This guard keeps walls out of a toy quadcopter's front left propeller. Datum: propeller axis at the hub's top; x outward, y aft, z up.

- Propeller: radius 36.5; blades reach down to z −5.5.
- Pod: a 10.3 mm drum between shoulders at z −9.4 and −6.1. The guard slides on toward −x by hand. Aft, the drum has a shoulder at x −2.2, sloped 50°, to hook behind.
- A rib on the drum, 28° forward of +x, reaches 6.25 mm out, is 1.4 wide and tops out at z −8.2.
- The arm leaves inboard, 28° aft of −x, top at z −9.0.
- Rear guard: a tongue, z −12.1 to −14.0, with a slot 1.8 × 4.7 centred at (51.7, 36.1), open forward through a 0.9 mm neck. Join there.

Load: 2 N inward on the outside. Room: 85 mm outward, 60 forward. 200,000 a year.

A wall pushes inward, so the collar is closed on its outer side and open toward the body: the push seats it. I mould it in PP, which can flex at the clip and bends in a crash.

The rail runs at 46 to 50 mm radius, 8 to 12 mm outside the blade tips. Two spokes, 2.4 mm deep, pass roughly 2.5 mm under the blades and turn up into it. A 2 N load across the plane on one spoke gives about 26 MPa at the collar, close to yield, so harder knocks will bend it.

The collar thickens to 2.8 mm between the spokes. Its 1.25 mm jaw hooks 0.7 mm behind the drum's shoulder, and its underside is raised 0.45 mm to clear the arm. A notch for the rib lets it fit only upright. The rail dips aft to a headed tenon that snaps through the neck; the tenon needs a slide in the mould. The front end carries a small fork.

The model, in FreeCAD:

```python
"""Front left guard."""

import math

import FreeCAD as App
import Part
from FreeCAD import Vector

PLAY = 0.1
SIDES = (1, -1)
ROTOR = Vector(55, -38.5, 36.5)
YAW = -28
POD_EAVE = -9.4
DRUM_D = 10.3
KEY_RIB = (6.25, 1.4, -8.2)  # reach, width and top of a rib that only the notch of an upright guard passes
BAR_W, BAR_T, SPOKE_W, BAR_DRAFT = 3.8, 2.4, 3.2, 3
COLLAR_D, COLLAR_Z, COLLAR_H, COLLAR_PLAY = 13, POD_EAVE + PLAY / 2, 3.2, 0.05
COLLAR_BACK_D, COLLAR_BACK_AT = 11.4, (2.3, -15)  # a front collar thickens between its spokes
JAW_T = 1.25
JAW_TIP = -4.6
JAW_RELIEF = 0.45
CATCH_AT, CATCH_SLOPE, JAW_BITE, JAW_PRELOAD = -2.2, 50, 0.7, 0.06  # its hook clicks behind a shoulder on the drum
SPOKE_ROOT, SPOKE_BEND = -7, 12
# angle round the rotor, radius, height of the top
RAIL = [(-70, 46.3, 38.5), (-42, 47.8, 40), (-15, 49.3, 41.5), (9.5, 50.5, 42)]
# share of the rail at which it joins, offset at the collar, first drop, height of the knee
SPOKES = [(0.028, -2.6, 1.1, 27.5), (0.895, 3.2, 1.1, 28.2)]
KNUCKLE_X, KNUCKLE_Y, KNUCKLE_Z, KNUCKLE_L, KNUCKLE_LAP = 106.7, -3, 26.8, 5.5, 3.2
TENON = (1.7, 4.6)
TENON_Y = 0.6
TENON_HEAD = (3.2, 3, 1.1)
TONGUE_T = 1.9
FORK_PITCH, FORK_T, FORK_OUT, FORK_DROP = 2.9, 0.9, 2.2, 5

UP = Vector(0, 0, 1)


def tan(degrees):
    return math.tan(math.radians(degrees))


def polar(r, angle):
    return r * math.cos(math.radians(angle)), r * math.sin(math.radians(angle))


def rect(x0, x1, y0, y1):
    return [(x0, y0), (x1, y0), (x1, y1), (x0, y1)]


def outline(points, rounds=None, origin=Vector(0, 0, 0), x=Vector(1, 0, 0), y=Vector(0, 1, 0)):
    """A polygon, with the corners that rounds names (index: radius) rounded."""
    corners = [origin + x * u + y * v for u, v in points]
    path = []
    for i, corner in enumerate(corners):
        radius = (rounds or {}).get(i, 0)
        if not radius:
            path.append((corner, None, corner))
            continue
        before = (corners[i - 1] - corner).normalize()
        after = (corners[(i + 1) % len(corners)] - corner).normalize()
        half = before.getAngle(after) / 2
        reach = radius / math.tan(half)
        middle = corner + (before + after).normalize() * (radius / math.sin(half) - radius)
        path.append((corner + before * reach, middle, corner + after * reach))
    edges = []
    for i, (start, middle, end) in enumerate(path):
        edges.append(Part.LineSegment(path[i - 1][2], start).toShape())
        if middle is not None:
            edges.append(Part.Arc(start, middle, end).toShape())
    return Part.Wire(edges)


def prism(points, z0, z1):
    """A polygon drawn at height z0 and run to z1."""
    return Part.Face(outline(points, origin=UP * z0)).extrude(UP * (z1 - z0))


def peg(at, d, z0, z1):
    """A round post of diameter d from z0 to z1."""
    return Part.makeCylinder(d / 2, z1 - z0, Vector(at[0], at[1], z0))


def rounded(w, h, r, at, z):
    points = rect(at[0] - w / 2, at[0] + w / 2, at[1] - h / 2, at[1] + h / 2)
    return outline(points, {corner: r for corner in range(4)}, UP * z)


def bar(points, ways, ruled=False):
    """A rail through points of its top face, heading along ways; its sections stand upright."""
    sections = []
    for point, way in zip(points, ways):
        flat = Vector(way.x, way.y, 0)
        depth, half = BAR_T * way.Length / flat.Length, BAR_W / 2
        top = half - BAR_T * tan(BAR_DRAFT)
        profile = [(-half, -depth), (half, -depth), (top, 0), (-top, 0)]
        sections.append(outline(profile, None, point, UP.cross(flat).normalize(), UP))
    return Part.makeLoft(sections, True, ruled, False, 8)


def rail_line():
    curve = Part.BSplineCurve()
    curve.interpolate([Vector(*polar(r, angle), z - ROTOR.z) for angle, r, z in RAIL])
    return curve.toShape()


def along(line, share):
    """The point and the heading at a share of the line's length."""
    u = line.Curve.parameterAtDistance(share * line.Length, line.FirstParameter)
    return line.valueAt(u), line.tangentAt(u)


def spoke(line, share, aside, drop, knee_z):
    """Runs out from the collar, and turns up into the rail."""
    tip, knee_z = along(line, share)[0], knee_z - ROTOR.z
    angle = math.degrees(math.atan2(tip.y, tip.x))
    foot = Vector(*polar(aside, angle + 90), 0)
    out = Vector(tip.x, tip.y, 0) - foot
    length = out.Length
    out.normalize()
    side = UP.cross(out)
    start = math.sqrt((COLLAR_D / 2 - 0.3) ** 2 - (abs(aside) + SPOKE_W / 2) ** 2 + 2) - 1
    knee, dip = length - 0.55 * (tip.z - knee_z) - 1.5, SPOKE_ROOT - drop
    top = [
        (start, SPOKE_ROOT),
        (SPOKE_BEND - 4, SPOKE_ROOT),
        (SPOKE_BEND, dip),
        (knee, knee_z),
        (length - BAR_W / 2 + 0.4, tip.z - 0.7),
    ]
    under = [
        (length + BAR_W / 2 - 0.5, tip.z - 0.7),
        (length + BAR_W / 2 - 0.6, tip.z - BAR_T + 0.4),
        (knee + 1.6, knee_z - BAR_T),
        (SPOKE_BEND, dip - BAR_T),
        (SPOKE_BEND - 4, COLLAR_Z),
        (start, COLLAR_Z),
    ]
    profile = outline(top + under, {1: 4, 2: 6, 3: 9, 7: 11, 8: 8, 9: 2}, foot - side * 3, out, UP)
    body = Part.Face(profile).extrude(side * 6)

    # the flanks lean in toward the top
    low, high = min(knee_z, dip) - BAR_T - 1, max(tip.z, SPOKE_ROOT) + 1
    half, lean = SPOKE_W / 2 + 0.15, (high - low) * tan(0.7)
    wide = outline(rect(-2, length + 5, -half, half), None, foot + UP * low, out, side)
    narrow = outline(
        rect(-2 + lean, length + 5 - lean, -half + lean, half - lean), None, foot + UP * high, out, side
    )
    return body.common(Part.makeLoft([wide, narrow], True, True))


def guard_ring(guard, line):
    """The rail, its two spokes and the C that clips onto the pod from the side."""
    r, shares, top = (DRUM_D + COLLAR_PLAY) / 2, [k / 8 for k in range(9)], COLLAR_Z + COLLAR_H
    tip, back = DRUM_D / 2 - JAW_BITE, COLLAR_D / 2 - JAW_T
    hook = [(CATCH_AT + JAW_PRELOAD + (y - DRUM_D / 2) / tan(CATCH_SLOPE), y) for y in (back, tip)]
    jaw = [
        (0, back),
        *hook,
        (hook[1][0] - 0.4, tip),
        (JAW_TIP, back),
        (JAW_TIP, back + 0.8),
        (CATCH_AT - 0.8, COLLAR_D / 2),
        (0, COLLAR_D / 2),
    ]
    mouth = [(0, 8), (-8, 8), (-8, -8), (-2.6, -8), (-2.6, -r - 0.4), (-1.6, -r), (0, -r)]
    key = [
        polar(reach, YAW)[1] + side * (KEY_RIB[1] / 2 + 0.25) for reach in (KEY_RIB[0], r - 0.3) for side in SIDES
    ]

    guard = guard.fuse(peg((0, 0), COLLAR_D, COLLAR_Z, top))
    for row in SPOKES:
        guard = guard.fuse(spoke(line, *row))
    guard = guard.cut(peg((0, 0), 2 * r, COLLAR_Z, top))
    guard = guard.cut(peg((0, back - r + 0.4), 2 * r - 0.8, COLLAR_Z, top))  # only the jaw's hook bears
    guard = guard.cut(prism(mouth, COLLAR_Z, top))
    guard = guard.fuse(prism(jaw, COLLAR_Z + JAW_RELIEF, top))
    guard = guard.cut(prism(rect(0, KEY_RIB[0] + 0.2, min(key), max(key)), COLLAR_Z, KEY_RIB[2] + 0.15))
    stations = [along(line, share) for share in shares]
    return guard.fuse(bar([point for point, way in stations], [way for point, way in stations]))


def make_front_left_guard():
    line = rail_line()
    guard = peg(polar(*COLLAR_BACK_AT), COLLAR_BACK_D, COLLAR_Z, COLLAR_Z + COLLAR_H)
    guard = guard_ring(guard, line)

    knuckle = Vector(KNUCKLE_X, KNUCKLE_Y, KNUCKLE_Z) - ROTOR
    crest, heading = along(line, 1)
    foot = knuckle + Vector(0, -KNUCKLE_L, 0)
    fall, ease = foot - crest, Vector(0, 0, 1.1)
    guard = guard.fuse(
        bar(
            [
                crest,
                crest + fall * 0.13 + ease,
                foot - fall * 0.13 - ease,
                foot,
                knuckle + Vector(0, KNUCKLE_LAP - PLAY, 0),
            ],
            [heading, fall, fall, Vector(0, 1, 0), Vector(0, 1, 0)],
            True,
        )
    )

    at, through = (knuckle.x, knuckle.y + TENON_Y), knuckle.z - BAR_T - TONGUE_T
    neck_z = through - PLAY
    tenon = Part.Face(rounded(*TENON, 0.2, at, knuckle.z - 1)).extrude(UP * (neck_z - knuckle.z + 1))
    w, h, depth = TENON_HEAD
    lean = depth * tan(5)
    head = Part.makeLoft(
        [rounded(w, h, 0.3, at, neck_z), rounded(w - 2 * lean, h - 2 * lean, 0.3 - lean, at, neck_z - depth)],
        True,
        True,
    )
    guard = guard.fuse(tenon).fuse(head)

    end, heading = along(line, 0)
    back, out = Vector(-heading.x, -heading.y, 0).normalize(), BAR_W / 2
    prong = [
        (out - 1, -0.4),
        (out + FORK_OUT, -0.4),
        (out + FORK_OUT - 0.2, -FORK_DROP),
        (out + 0.3, -FORK_DROP),
        (out + 0.2, 0.4 - BAR_T),
        (out - 1, 0.4 - BAR_T),
    ]
    for at in (0.1, 0.1 + FORK_PITCH):
        profile = outline(prong, {1: 1.4, 2: 0.7, 3: 0.7}, end - back * at, UP.cross(back), UP)
        guard = guard.fuse(Part.Face(profile).extrude(back * -FORK_T))
    return guard.removeSplitter()


result = make_front_left_guard()
Part.show(result)
```
